We need the piece that closes each corner of an instrument case's lid. The lid is 2.66 mm aluminium sheet with four skirts bent down on an outside radius of 19 mm. At each corner the flat top and both skirts stop short and leave an open square of 19 x 19 mm, 42 mm high. Take the inner top corner of that square as datum.

The outside must continue both skirts without a step. Below the lid stand the case walls, 0.4 mm inside the faces of the skirts. Three of their upright corners are bent, with an outside radius of 5.86 mm; the one at the rear left is square, and there the back wall ends 1.5 mm short of the left wall and leaves an open gap. Nothing inside the case enters the square. The corner carries no working load, only knocks in handling. The whole lid is painted black after the corners are in, and the joint must not show. We build 150 cases a year with four corners each: 600 pieces.

Two 19 mm bends meeting at a corner cannot be folded from the lid's own sheet, and 600 pieces a year do not pay for a drawing tool. So the corner is a separate block, milled from 6061-T6 and welded to the aluminium lid before painting.

It fills the square completely: 19 x 19 x 42 mm. Nothing needs the space inside, and a solid block saves hollowing out and leaves metal to dress the weld flush. Two quarter rounds of 19 mm, one along each skirt, carry both bends on until they meet on the diagonal. The upright outer edge is rounded to 5.86 mm, like the three bent wall corners below. The square wall corner at the rear left, as drawn, stands 1.9 mm out past this round. Its gap must be welded up through the full thickness of the sheet, and the corner dressed to 5.86 mm too before painting, which leaves 1.3 mm of metal at the thinnest. A flat mill cuts the outline and a ball mill cuts both rounds from above. The two inner faces stay plain.

The part in OpenSCAD (millimetres):

```openscad
// Lid corner.

$fn = 192;

SHEET = 2.66;   // the case's sheet
SHEET_R = 3.2;  // the inside bend radius of its walls
CASE_H = 280;
SEAM = 238;
LID_R = 19;
LID_H = CASE_H - SEAM;

eps = 0.1;

// The corner seen from above, rounded where the walls bend.
module plan() {
    r = SHEET + SHEET_R;
    hull() {
        square([LID_R, LID_R - r]);
        square([LID_R - r, LID_R]);
        translate([LID_R - r, LID_R - r]) circle(r);
    }
}

// The lid seen from the side, x outward and y up, with its rounded top edge.
module side() {
    hull() {
        translate([0, -LID_R]) circle(LID_R);
        translate([-LID_R, -LID_H - eps]) square([2 * LID_R, eps]);
    }
}

intersection() {
    translate([0, 0, -LID_H]) linear_extrude(LID_H + eps) plan();
    rotate([90, 0, 0]) linear_extrude(3 * LID_R, center = true) side();
    rotate([90, 0, 90]) linear_extrude(3 * LID_R, center = true) side();
}
```
